Design a roof over the generator of a slope mower. In transport it also serves as a shelf for the radio transmitter, 0.5 kg, standing 27 to the left of the middle. Positions are from the crankshaft's axis, heights from the roof's top face. Two steel legs carry it, right and left, centred 237 behind the axis. Each ends in an upright tongue, 74 wide and 2 thick, that reaches to 6 below the top face; the tongues' outer faces are 270 apart. The legs' shoulders are 30 below the top face. The unit rises and falls past a fixed wall, which beside the roof comes as near as 339 behind the axis and 165 to each side, and the engine's shroud begins 114 behind the axis. The generator is 128 across and centred 203 behind the axis. Allow for jolts of 5 g, rain and clippings. 600 a year.

A flat sheet with a flange down at each side is strong enough: 2 mm DC01, laser cut, two bends, welded to the legs and powder coated with them.

The flanges are 28 deep and 90 wide. They hang outside the tongues, 274 over all, so each tongue stands behind its flange, the weld is easy to reach and rain runs off outside. They end 2 above the legs' shoulders.

The roof reaches from 135 to 320 behind the axis, clear of shroud and wall. The generator begins 139 behind the axis, so a front edge at 165 would leave its front 26 out in the rain. At 135 the edge covers it, runs straight across and is still 21 clear of the shroud. The rear corners are rounded to 25, as people reach across them.

Under a 5 g jolt the transmitter weighs 25 N, and the 0.76 kg of sheet between the legs 37 N. Over the 270 mm between the legs that is at most 1.7 + 1.3 = 3.0 N m, and the sheet, 175 wide between its notches, sees about 26 MPa. The transmitter's strap pulls the rear edge up with 70 N, 85 behind the transmitter's foot: 6 N m, or 75 MPa across the foot's 120. DC01 bears 140 MPa, so the sheet needs no ribs.

On a smooth sheet alone nothing holds the transmitter, and such a jolt throws it off. So the front and rear edges each have a notch 30 wide and 5 deep, 27 to the left of the middle and deburred, for a 25 mm strap drawn tight round roof and transmitter, between the sticks. Drawn to 80 N, it presses the transmitter down with about 140 N; even at a friction of 0.2 that holds 28 N sideways, against the jolt's 25 N. The front notch ends 140 behind the axis, and as the generator is round, none of it is left bare there. At work the strap stays on, drawn tight round the roof alone.

The model, in FreeCAD:

```python
"""Generator cover. Its origin is on the top face."""

import FreeCAD as App
import Part
from FreeCAD import Vector

SHEET = 2
BED_Y = 133
COVER_X = (-320, -135)
COVER_LEG_X = (-282, -192)
COVER_LAP = 28
TRANSMITTER_Y = 27
STRAP_NOTCH = (30, 5)  # width and depth, for a 25 mm strap
LEG_W = COVER_LEG_X[1] - COVER_LEG_X[0]


def upright(shape):
    """The vertical edges of a sheet."""
    return [e for e in shape.Edges if e.BoundBox.ZLength > SHEET / 2]


def bent_block(half_width, top, radius):
    """A block as long as the legs are wide, with its two top edges along X rounded."""
    block = Part.makeBox(LEG_W, 2 * half_width, top + COVER_LAP, Vector(COVER_LEG_X[0], -half_width, -COVER_LAP))
    bends = [e for e in block.Edges if e.BoundBox.XLength > LEG_W / 2 and e.CenterOfMass.z > -COVER_LAP / 2]
    return block.makeFillet(radius, bends)


(rear, front), half = COVER_X, BED_Y + 2 * SHEET
edge = half - 3 * SHEET
middle = (rear + front) / 2

legs = bent_block(half, 0, 2 * SHEET).cut(bent_block(half - SHEET, -SHEET, SHEET))

plate = Part.makeBox(front - rear, 2 * edge, SHEET, Vector(rear, -edge, -SHEET))
plate = plate.makeFillet(25, [e for e in upright(plate) if e.CenterOfMass.x < middle])
plate = plate.makeFillet(5, [e for e in upright(plate) if e.CenterOfMass.x > middle])
cover = legs.fuse(plate).removeSplitter()

width, depth = STRAP_NOTCH
for x in (rear, front):
    notch = Part.makeBox(2 * depth, width, SHEET, Vector(x - depth, TRANSMITTER_Y - width / 2, -SHEET))
    cover = cover.cut(notch.makeFillet(2, upright(notch)))  # the strap holds the transmitter in transport

result = cover.removeSplitter()
Part.show(result)
```
